At the end of each arm of a small quadcopter, one piece must hold a motor, a rotor shaft, a foot and the arm itself; 40 are needed a year. Measure from the rotor's axis and the piece's underside. Two bushes, 2.96 mm outside and 3 mm long with 4.5 mm flanges, seat at heights 0 and 19.4 mm. The motor, 8.5 x 20 mm, stands 10.5 mm toward the hub with its front face down at 0.8 mm, and its 5 mm pinion must pass below to a 17.2 mm gear. A 3 mm square arm ends 16 mm from the axis on the same side, centred 3.9 mm up. The foot's two legs, 2.2 x 1.4 mm with 0.5 mm outward barbs, stand 22 mm apart overall across the arm, reach 4 mm up and push with 3 N. Two 0.8 mm motor leads must stay below blades that sweep from about 24 mm up.

Gear centres, bush line and arm socket all have to agree, so I make them one piece. Forty a year do not pay for a mould, so it is printed in PA12 powder and the two seats are reamed in one jig, which sets the 10.5 mm.

The rotor tower is 5.2 mm across and reamed 3 mm right through, so both bushes line up. The motor's sleeve is bored 8.55 mm. A 9 mm relief above its floor lets the reamer run out, and a 6 mm hole in the floor passes the pinion. Two slits 2.5 mm wide cool the can and let in the silicone that bonds it. A 1.2 mm web joins sleeve and tower.

The arm enters a square socket 10 mm deep and 3.3 mm wide. That play alone would let it turn by 6 degrees or more either way, so it is bonded with epoxy, in a jig that holds the rotor's axis until the bond has set. The foot's legs snap into two pockets with windows for their barbs. Two clips with 0.7 mm mouths hold the leads down.

The model, in CadQuery:

```python
"""Motor mount. The rotor's axis is Z; the boom leaves toward -X."""

import cadquery as cq

WALL = 0.8  # thinnest printed wall
PLAY = 0.3  # of a guide, pilot or bonded socket that is left as printed
LEAD_IN = 0.3
BOOM = 3
BOOM_Z = 19.5
SOCKET = BOOM + PLAY + 2 * WALL
SOCKET_L = 10
BOOM_END = 16  # inboard of the rotor's axis
MODULE = 0.3
PINION_TEETH = 14
GEAR_TEETH = 56
GEAR_CENTRES = MODULE * (PINION_TEETH + GEAR_TEETH) / 2
MOTOR_D = 8.5
MOUNT_Z = 15.6
SLEEVE_BORE = MOTOR_D + 0.05
SLEEVE_H = 15
SLEEVE_RELIEF = (9, 2.2)  # over the motor's shoulder: the reamer runs out in it
TOWER_D = 5.2
TOWER_H = 19.4
BUSH_SEAT = 3
LEAD_CLIP = (3.8, 2.1, 2, 0.7)  # outside, bore, length, mouth
LEAD_CLIP_Z = BOOM_Z + (SOCKET + LEAD_CLIP[1]) / 2 + 0.05
MOTOR_LEAD_D = 0.8
LEAD_BEND = 3 * MOTOR_LEAD_D
LEAD_OUT = 3  # from the motor's axis, where the leads leave its cap
FOOT_W = 22
FOOT_BAR = 1.4
FOOT_T = 2.2
FOOT_PEG = 4
FOOT_BARB = (0.5, 1.4)  # reach, height
UP = (True, True, False)


def square_socket(tube, depth):
    """The room for a square tube, from its floor on z = 0 to a flared mouth."""
    side = tube + PLAY
    flare = (
        cq.Workplane("XY", origin=(0, 0, depth - LEAD_IN))
        .rect(side, side)
        .workplane(offset=LEAD_IN)
        .rect(side + 2 * LEAD_IN, side + 2 * LEAD_IN)
        .loft(ruled=True)
    )
    return cq.Workplane("XY").box(side, side, depth, centered=UP).union(flare)


def lead_clip(arm):
    """A clip along Z, open toward -X, on an arm that reaches toward +X."""
    clip, clip_bore, clip_l, mouth = LEAD_CLIP
    return (
        cq.Workplane("XY")
        .circle(clip / 2)
        .extrude(clip_l)
        .union(cq.Workplane("XY").box(arm, clip, clip_l, centered=(False, True, False)))
        .cut(cq.Workplane("XY").circle(clip_bore / 2).extrude(clip_l))
        .cut(cq.Workplane("XY").center(-clip / 2, 0).rect(clip, mouth).extrude(clip_l))
    )


pocket = (FOOT_T + 0.2, FOOT_BAR + FOOT_BARB[0] + 0.2)
boom, ear = BOOM_Z - MOUNT_Z, (FOOT_W - pocket[1]) / 2
motor = cq.Workplane("XY", origin=(-GEAR_CENTRES, 0, 0))

mount = (
    cq.Workplane("XY")
    .circle(TOWER_D / 2)
    .extrude(TOWER_H)
    .union(motor.circle(SLEEVE_BORE / 2 + 0.9).extrude(SLEEVE_H))
    .union(motor.circle(SLEEVE_RELIEF[0] / 2 + 0.9).extrude(SLEEVE_RELIEF[1] + 2 * WALL))
)

# a second clip holds the leads down, clear of the blades
mount = mount.union(
    lead_clip(LEAD_CLIP[0]).translate(
        (-GEAR_CENTRES - LEAD_OUT - 2 * LEAD_BEND, 0, SLEEVE_H - LEAD_CLIP[2])
    )
)
mount = mount.union(
    cq.Workplane("XY", origin=(-GEAR_CENTRES / 2, 0, 0)).box(GEAR_CENTRES, 1.2, SLEEVE_H, centered=UP)
)

# ears for the foot
ears = (
    cq.Workplane("YZ")
    .polyline([(-ear, 0), (ear, 0), (ear, FOOT_PEG), (0, FOOT_PEG + 2), (-ear, FOOT_PEG)])
    .close()
    .extrude(0.5, both=True)
)
feet = cq.Workplane("XY").rarray(1, 2 * ear, 1, 2)
mount = (
    mount.union(ears)
    .union(feet.rect(pocket[0] + 2 * WALL, pocket[1] + 2 * WALL).extrude(FOOT_PEG + WALL))
    .cut(feet.rect(*pocket).extrude(FOOT_PEG))
)

# windows for its barbs
mount = mount.cut(
    cq.Workplane("XY", origin=(0, 0, FOOT_PEG))
    .rarray(1, FOOT_W + WALL, 1, 2)
    .rect(pocket[0], WALL)
    .extrude(-(FOOT_BARB[1] + 0.2))
)

mount = mount.union(
    cq.Workplane("XY", origin=(-BOOM_END - SOCKET_L, 0, boom)).box(
        SOCKET_L + 2, SOCKET, SOCKET, centered=(False, True, True)
    )
)
# the motor's leads are pressed in through the clip's mouth
mount = mount.union(
    lead_clip(LEAD_CLIP[0] / 2)
    .rotate((0, 0, 0), (0, 1, 0), 90)
    .translate((-BOOM_END - SOCKET_L, 0, boom + LEAD_CLIP_Z - BOOM_Z))
)
mount = mount.cut(
    square_socket(BOOM, SOCKET_L)
    .rotate((0, 0, 0), (0, 1, 0), -90)
    .translate((-BOOM_END, 0, boom))
)

sleeve = motor.workplane(offset=WALL)
mount = (
    mount.cut(cq.Workplane("XY").circle(BUSH_SEAT / 2).extrude(TOWER_H))
    .cut(motor.circle(3).extrude(WALL))  # the pinion passes
    .cut(sleeve.circle(SLEEVE_BORE / 2).extrude(SLEEVE_H))
    .cut(sleeve.circle(SLEEVE_RELIEF[0] / 2).extrude(SLEEVE_RELIEF[1]))
)
mount = (
    mount.edges("%CIRCLE")
    .filter(
        lambda e: abs(e.radius() - BUSH_SEAT / 2) < 0.01
        or (abs(e.radius() - SLEEVE_BORE / 2) < 0.01 and e.Center().z > SLEEVE_H - 1)
    )
    .chamfer(LEAD_IN)
)

# slits cool the can, and take the silicone that bonds it
mount = mount.cut(
    cq.Workplane("XY", origin=(-GEAR_CENTRES, 0, 5)).box(2.5, 2 * MOTOR_D, SLEEVE_H, centered=UP)
)

result = mount
```
